Each track of a dredging robot is kept tight by a die spring (for a 50 mm hole and a 25 mm rod, 203 mm long when free, 187 N/mm) that pushes a sliding idler carrier forward, and this part guides the spring, holds its rear end and limits the recoil. From the rear face of the carrier's end cap, which is 9.53 mm thick with a 17 mm hole, the spring must stand 171 mm long as fitted, and an M16 adjusting screw bears on the part from behind with its tip at 181 mm, all on one axis inside a beam 52 mm high. The carrier must yield about 10 mm and then stop solidly; the preload must be drawn up from the free spring with a hand tool through a 30 mm hole in front, and must not hang on the track; 120 a year work in muddy water.

Compressing the spring from 203 to 171 mm takes 32 x 187 = 5,980 N, too much to fit by hand. So the seat is also its own press: an M12 stud passes through the cap, and a nut on it draws the spring up.

- The stud is 52 mm long: 32 for the compression and 20 so that washer and nut are fully on while the spring is free. Its relief groove, 9.8 mm across, sees 5,980 / 75 = 79 MPa.
- The 16 mm neck is 20 mm long. The washer stops at its end, which fixes the preload. Less the 9.53 mm cap, it leaves 10.5 mm of recoil before the 25 mm stem's shoulder meets the cap.
- The stem guides the spring from inside, and the 48 mm head carries its end.
- A socket 8 mm deep keeps the adjusting screw central.

Every feature but the head's two flats is round and on one axis, so it is turned from C45 bar in one piece.

If it were round all over, nothing would keep the seat from turning with its nut. The nut is self-locking and stiff even without load, and a slack spring gives no friction to hold the head. So the head has two milled flats, 41 mm across, on the rear 10 mm of its 18 mm length; a spanner holds them whenever the nut is tightened or undone, with the carrier out of its beam. The front 8 mm stays round to carry the spring.

The part in FreeCAD (millimetres):

```python
"""Spring seat."""

import FreeCAD as App
import Part
from FreeCAD import Vector

THICK = 9.53
CLEAR = {3: 3.4, 4: 4.5, 5: 5.5, 6: 6.6, 8: 9, 10: 11, 16: 16.5}
SPRING_ROD = 25
SPRING_FREE = 203
SPRING_FITTED = 171
SPRING_NECK, SPRING_STUD = (16, 20), 12  # the seat's neck, across and long, and its draw stud, whose nut holds the preload off the track
SPRING_THREAD = SPRING_FREE - SPRING_FITTED + 20  # washer and nut are fully on while the spring is still free
SPRING_FLATS = (41, 10)  # the flats on the seat's head, across and long
RECOIL = SPRING_NECK[1] - THICK


def section(*corners):
    """Half the section of a round piece through (radius, z) corners; a third number chamfers that corner."""
    points = [Vector(c[0], 0, c[1]) for c in corners]
    outline = []
    for i, corner in enumerate(corners):
        point = points[i]
        if len(corner) > 2:
            for other in (points[i - 1], points[(i + 1) % len(points)]):
                outline.append(point + (other - point).normalize() * corner[2])
        else:
            outline.append(point)
    return Part.Face(Part.makePolygon(outline + outline[:1]))


stud, neck, end = SPRING_STUD / 2, SPRING_NECK[0] / 2, -THICK - SPRING_THREAD
part = section((0, end), (stud, end, 1), (stud, -THICK - 2.5), (stud - 1.1, -THICK - 2.5), (stud - 1.1, -THICK), (neck, -THICK), (neck, RECOIL), (SPRING_ROD / 2, RECOIL, 1),
               (SPRING_ROD / 2, SPRING_FITTED), (24, SPRING_FITTED, 0.5), (24, SPRING_FITTED + 18, 1), (0, SPRING_FITTED + 18)).revolve(Vector(0, 0, 0), Vector(0, 0, 1), 360)
part = part.cut(Part.makeCylinder(CLEAR[16] / 2, 8, Vector(0, 0, SPRING_FITTED + 18 - 8)))
for s in (-1, 1):  # a spanner here keeps the seat from turning with its nut
    x = s * (SPRING_FLATS[0] / 2 + 5)
    part = part.cut(Part.makeBox(10, 50, SPRING_FLATS[1], Vector(x - 5, -25, SPRING_FITTED + 18 - SPRING_FLATS[1])))

result = part.removeSplitter()
Part.show(result)
```
